This part holds the standing core of a wheel hub motor on its axle and passes 13 N m between them. Measured from the axle's shoulder toward the outboard end, the 17 mm seat runs to a circlip at 13 mm; a key 5 mm wide and 12 mm long, centred at 6.5 mm, stands 2 mm proud of it. The laminated core has a 59.94 mm bore and reaches from -14 to +26 mm, with an inward tab 4 mm wide and 1 mm high opposite the key. Two circuit boards must be held at -21 mm by M2.5 screws, at 26.8 mm radius and 30° either side of the line square to the key. The winding reaches 130 °C, and 6,000 are needed a year.

The core sits far outside the axle, so I join a hub and a thin ring by a 3 mm web, die cast in A380. The ring is about 2.7 to 3.8 mm thick and ends in a flange 1.3 mm high, against which the core is pressed.

Peak torque puts 13 / 0.0295 = 440 N on the tab. Its groove, 4.05 mm wide, spreads that over 40 × 1 mm, or 11 MPa. The key is harder pressed: 13 / 0.0095 = 1,370 N on 7 mm of straight flank, 2 mm high, is 98 MPa. That is below the alloy's yield of about 160 MPa. The bore is 0.025 mm under the axle's size, so the hub doesn't rock on the key.

Bore and core seat are turned in one chucking, which keeps the air gap even. Four cast posts run down the inside of the ring to the boards, tapped M2.5, 6 mm deep. The web has six 8 mm holes.

CAD program (CadQuery, mm):

```python
"""Stator carrier. The axle's shoulder is at z = -3, its outboard end lies toward +z, and the key is on +y."""

from math import cos, radians, sin
import cadquery as cq

LEAD = 0.4  # lead-in chamfer of bores and shaft ends
STOCK = 0.5  # left on castings for machining
SHEETS = 80
SHEET_T = 0.5
STACK_Z0 = -17
STACK_Z1 = STACK_Z0 + SHEETS * SHEET_T
YOKE_R = 30
TAB_W = 4
TAB_H = 1
TAB_PLAY = 0.05
HUB_D = 17
HUB_Z0 = -3
HUB_Z1 = 10
HUB_PRESS = 0.025
KEY_W = 5
KEYWAY_R = 10.8
WEB_Z0, WEB_Z1, CARRIER_RI, CARRIER_FLANGE_R, CARRIER_HUB_R = 5, 8, 27, 31.3, 13.6
CARRIER_END, CARRIER_TOP = STACK_Z0 - 1.5, STACK_Z1 + 3.5
VENT_R, VENT_D, POST_R, POST_D, POST_ANGLE, POST_TAP, POST_DRILL = 20, 8, 26.8, 5.2, 30, 6, 7.5
BOARD_TOP = -24


def polar(r, angle):
    return r * cos(radians(angle)), r * sin(radians(angle))


def turned(points):
    """The solid that a half section (radius, z) sweeps about z."""
    return cq.Workplane("XZ").polyline(points).close().revolve(360, (0, 0, 0), (0, 1, 0))


def drilled(d, depth, tap, tap_depth):
    """A blind hole from z = 0 up, with the drill's point, and its thread at the major diameter."""
    return turned([(0, 0), (tap / 2, 0), (tap / 2, tap_depth), (d / 2, tap_depth), (d / 2, depth), (0, depth + 0.3 * d)])


POST_ANGLES = (-POST_ANGLE, POST_ANGLE, 180 - POST_ANGLE, 180 + POST_ANGLE)
GROOVE_FLOOR = YOKE_R - TAB_H - 0.1


def at_posts(solid):
    """Copies of a solid at the lower ends of the posts."""
    return (
        cq.Workplane("XY", origin=(0, 0, BOARD_TOP))
        .pushPoints([polar(POST_R, a) for a in POST_ANGLES])
        .eachpoint(lambda loc: solid.moved(loc), True)
    )


def carrier_casting():
    bore, hub0, hub1, flange = HUB_D / 2 - STOCK, HUB_Z0 - STOCK, HUB_Z1 + STOCK, STACK_Z1 - STOCK
    rounded = [(CARRIER_HUB_R + 0.5, WEB_Z0), (CARRIER_RI - 0.8, WEB_Z0), (CARRIER_RI - 0.4, WEB_Z1)]
    body = turned([
        (bore + 0.2, hub0), (CARRIER_HUB_R, hub0), (CARRIER_HUB_R + 0.5, WEB_Z0), (CARRIER_RI - 0.8, WEB_Z0), (CARRIER_RI, CARRIER_END), (YOKE_R + 0.3, CARRIER_END),
        (YOKE_R + 0.85, flange), (CARRIER_FLANGE_R, flange), (CARRIER_FLANGE_R - 0.2, CARRIER_TOP), (CARRIER_RI + 0.4, CARRIER_TOP), (CARRIER_RI - 0.4, WEB_Z1),
        (CARRIER_HUB_R + 0.5, WEB_Z1), (CARRIER_HUB_R - 0.5, hub1), (bore - 0.4, hub1)])
    body = (
        body.edges("%CIRCLE")
        .filter(lambda e: any(abs(e.radius() - r) < 1e-3 and abs(e.Center().z - z) < 1e-3 for r, z in rounded))
        .fillet(1)
    )
    post = cq.Solid.makeCone(POST_D / 2, POST_D / 2 + 0.5, WEB_Z0 + 1 - BOARD_TOP)
    vent = cq.Solid.makeCone(VENT_D / 2 + 0.2, VENT_D / 2 - 0.2, WEB_Z1 - WEB_Z0)
    vents = (
        cq.Workplane("XY", origin=(0, 0, WEB_Z0))
        .polarArray(VENT_R, 0, 360, 6)
        .eachpoint(lambda loc: vent.moved(loc), True)
    )
    return body.union(at_posts(post)).cut(vents)


bore = (HUB_D - HUB_PRESS) / 2
yoke_seat = turned([(YOKE_R - LEAD, CARRIER_END), (YOKE_R, CARRIER_END + LEAD), (YOKE_R, STACK_Z1), (YOKE_R + 3, STACK_Z1), (YOKE_R + 3, CARRIER_END)])
# groove for the pack's tab
groove = (
    cq.Workplane("XY", origin=(0, -GROOVE_FLOOR - TAB_W, CARRIER_END))
    .box(TAB_W + TAB_PLAY, TAB_W, CARRIER_TOP - CARRIER_END, centered=(True, False, False))
)
hub_bore = turned([(0, HUB_Z0 - 1), (CARRIER_HUB_R + 1, HUB_Z0 - 1), (CARRIER_HUB_R + 1, HUB_Z0), (bore + LEAD, HUB_Z0), (bore, HUB_Z0 + LEAD), (bore, HUB_Z1),
                   (CARRIER_HUB_R + 1, HUB_Z1), (CARRIER_HUB_R + 1, HUB_Z1 + 1), (0, HUB_Z1 + 1)])
keyway = (
    cq.Workplane("XY", origin=(0, 0, HUB_Z0))
    .box(KEY_W, KEYWAY_R, HUB_Z1 - HUB_Z0, centered=(True, False, False))
)
post_holes = at_posts(drilled(2.05, POST_DRILL, 2.5, POST_TAP).val())

result = carrier_casting().cut(yoke_seat).cut(groove).cut(hub_bore).cut(keyway).cut(post_holes)
```
